Under the nose of a driverless cart, a 50 mm swivel caster follows the floor on a sliding plunger. Heights are above the floor, with the caster at rest. The plunger runs greased in an anodised aluminium post, reamed to 16 mm from 84 up to 204 mm. The caster's M10 stem, 15 mm long, enters it from below, its shoulder at 68 mm. A spring 9 mm in outside diameter and 40 mm long as fitted presses it down with 4 N from a seat at 206 mm.

A fixed 5 mm pin crosses the post fore and aft at 117 mm and must keep the plunger from falling out, yet let it rise 16 mm, until the caster's shoulder meets the post. On a 5 mm floor step the wheel, whose axle trails 18 mm behind, is pushed back with 0.75 of its vertical force, and the plunger must not jam. 600 a year.

Jamming decides the length. I let the plunger reach up to 185 mm, so about 101 mm lie in the bore. Taking moments for the step, the bore's two ends together press with about twice the vertical force; it would lock only at a friction near 0.5, far above greased steel on anodised aluminium.

It is turned from free-cutting steel to 15.9 mm, 117 mm long, and blackened. The foot has an M10 thread 16 mm deep, for the 15 mm stem.

The spring is longer than the room above the plunger, so it stands in a 10 mm pocket drilled nearly 22 mm into the top. Between pocket and thread I mill a slot 5.2 mm wide right through. Its upper end hangs on the pin at rest; its lower end leaves 1 mm to spare after the full 16 mm, so the caster's shoulder takes a hard blow and the pin doesn't.

The model, in build123d:

```python
"""Nose plunger."""

from functools import cache
from build123d import *

NOSE_CASTER_H = 68
NOSE_STEM_L = 15
NOSE_RISE = 16  # the foot of a 3 percent ramp rises 13.5 mm under them
NOSE_VENT_D = 3
PLUNGER_D, PLUNGER_TOP = 16, 185  # guided far enough up not to bind when its caster meets a 5 mm step
PLUNGER_PIN, PLUNGER_PIN_Z = (5, 22), 117  # ISO 2338; it runs in the plunger's slot
NOSE_SPRING_D = 9
NOSE_SPRING_L = 40
NOSE_POCKET = 10
PITCH = {3: 0.5, 4: 0.7, 5: 0.8, 6: 1, 8: 1.25, 10: 1.5}
X, Y, Z = Vector(1, 0, 0), Vector(0, 1, 0), Vector(0, 0, 1)


def outline(corners, plane=Plane.XY):
    """A face through corners (u, v), or (u, v, radius) where they are rounded."""
    with BuildSketch(plane) as sketch:
        Polygon(*[c[:2] for c in corners], align=None)
        for u, v, *radius in corners:
            if radius and radius[0]:
                fillet(sketch.vertices().sort_by_distance((u, v, 0))[0], radius[0])
    return sketch.sketch


def stepped(z, *steps, edge=0.5):
    """Corners (r, z) of a round outside or bore that starts at z, from steps (diameter, up to z), with both ends chamfered; edge < 0 for a bore."""
    corners = []
    for d, to in steps:
        corners += [(d / 2, z), (d / 2, to)]
        z = to
    (r0, z0), (r1, z1) = corners[0], corners[-1]
    return [(r0 - edge, z0), (r0, z0 + abs(edge)), *corners[1:-1], (r1, z1 - abs(edge)), (r1 - edge, z1)] if edge else corners


def section(outside, bore=None):
    """The half section that is revolved about Z."""
    return outline(outside + (bore or [(0, outside[0][1]), (0, outside[-1][1])])[::-1], Plane.XZ)


@cache
def tapped_hole(d, depth):
    """A blind thread from z = 0 downward, with the tap drill's end below it."""
    core, deep = (d - PITCH[d]) / 2, depth + 3 * PITCH[d]
    with BuildPart() as hole:
        revolve(outline([(0, 0), (d / 2, 0), (d / 2, -depth), (core, -depth), (core, -deep), (0, -deep - 0.6 * core)], Plane.XZ), Axis.Z)
    return hole.part


def facing(at, way, x=None):
    """The place whose z axis points that way."""
    return Plane(at, x_dir=x or (X if abs(Vector(way).X) < 0.5 else Y), z_dir=way).location


NOSE_VENT_Z = PLUNGER_TOP + NOSE_RISE
NOSE_BORE_END = NOSE_VENT_Z + NOSE_VENT_D
NOSE_SPRING_Z = NOSE_BORE_END + 0.3 * (PLUNGER_D - NOSE_SPRING_D) - NOSE_SPRING_L  # its lower end
PLUNGER_SLOT = PLUNGER_PIN[0] + 0.2, PLUNGER_PIN_Z - NOSE_RISE - 1, PLUNGER_PIN_Z - 0.1  # wide, and the centres of its ends


@cache
def make_nose_plunger():
    """Runs greased in its post. The caster is screwed into its foot, and the spring stands in a pocket in its top."""
    wide, low, high = PLUNGER_SLOT
    point = NOSE_SPRING_Z - 0.3 * NOSE_SPRING_D
    pocket = [(0, NOSE_CASTER_H), (0, point), (NOSE_POCKET / 2, point + 0.3 * NOSE_POCKET), (NOSE_POCKET / 2, PLUNGER_TOP - 0.5), (NOSE_POCKET / 2 + 0.5, PLUNGER_TOP)]
    with BuildPart() as plunger:
        revolve(section(stepped(NOSE_CASTER_H, (PLUNGER_D - 0.1, PLUNGER_TOP)), pocket), Axis.Z)
        with Locations(facing((0, 0, NOSE_CASTER_H), -Z)):
            add(tapped_hole(10, NOSE_STEM_L + 1), mode=Mode.SUBTRACT)
        with BuildSketch(Plane.YZ):
            SlotCenterPoint((0, (low + high) / 2), (0, high), wide)
        extrude(amount=PLUNGER_D, both=True, mode=Mode.SUBTRACT)
    return plunger.part


result = make_nose_plunger()
```
